A drone's spray tank is an HDPE moulding that ends in a plain, upright stub. The filling mouth that goes on this stub is the part wanted, at 300 a year.

Heights are from the stub's cut end:

- The stub is 60 mm outside and 54 mm inside. The joint must be permanent and tight, without a trap for residue.
- The cap has an M60 x 3 inner thread and is 18 mm deep.
- The cap presses a flat rubber ring, 49 mm inside and 59.5 mm outside, onto the mouth's end at a height of 20 mm.
- Hirers fill it from a hose or can, in gloves, many times a day.
- It meets pesticide, fertiliser and sunlight.

A permanent joint to an HDPE tank means welding, and HDPE welds well only to polyethylene, so the spout is HDPE too, in a UV-stabilised grade. At 300 a year I turn it from thick-walled pipe, with thread and bore cut in one chucking.

The spout is butt-welded to the stub with a hot plate. A 53 mm pilot in the 54 mm stub would centre it and back a weld made with rod, but the 0.5 mm gap round a pilot 5 mm deep can hold liquid even after rinsing. So the spout ends in a plain foot, 60 mm outside and 54 mm inside like the stub, and a jig holds the two in line. The bead is trimmed flush outside, and inside with a hooked scraper through the mouth. The foot is turned longer by what melts off spout and stub, which trial welds set; the model shows it as welded, 1 mm high.

The M60 x 3 thread counts as fine, since the coarse pitch of M60 is 5.5 mm, but 3 mm is still large enough to start easily in gloves and tolerate dirt. Above the foot the bore narrows at 45°, which drains into the tank, to 49 mm, the same as the seal's, so no ledge forms there. The thread runs out 2.5 mm above the joint, below the cap's rim. The bore is down to 51 mm there, and at least 1.9 mm of wall remains under the thread; over the foot it would be only 1.2 mm. The model below lacks the thread. The top edge is chamfered by 1.5 mm to lead the cap on, and a flat 4 mm wide remains for the seal.

CAD program (CadQuery, mm):

```python
"""Tank spout."""

import cadquery as cq

SPOUT_D = 60
SPOUT_L = 20
SPOUT_BORE, SPOUT_FOOT_BORE, SPOUT_FOOT_L = 49, 54, 1  # the foot is butt-welded to the stub with a hot plate; it is drawn as welded, and turned longer by what melts
SPOUT_OUTSIDE = [(0, SPOUT_D), (SPOUT_L - 1.5, SPOUT_D), (SPOUT_L, SPOUT_D - 3)]
SPOUT_INSIDE = [(0, SPOUT_FOOT_BORE), (SPOUT_FOOT_L, SPOUT_FOOT_BORE), (SPOUT_FOOT_L + (SPOUT_FOOT_BORE - SPOUT_BORE) / 2, SPOUT_BORE), (SPOUT_L, SPOUT_BORE)]


def half_section(outside, inside):
    """Half the section of a turned piece, from its outlines."""
    points = outside + inside[::-1]
    return cq.Workplane("XZ").polyline([(d / 2, at) for at, d in points]).close()


spout = half_section(SPOUT_OUTSIDE, SPOUT_INSIDE).revolve(360, (0, 0, 0), (0, 1, 0))

result = spout
```
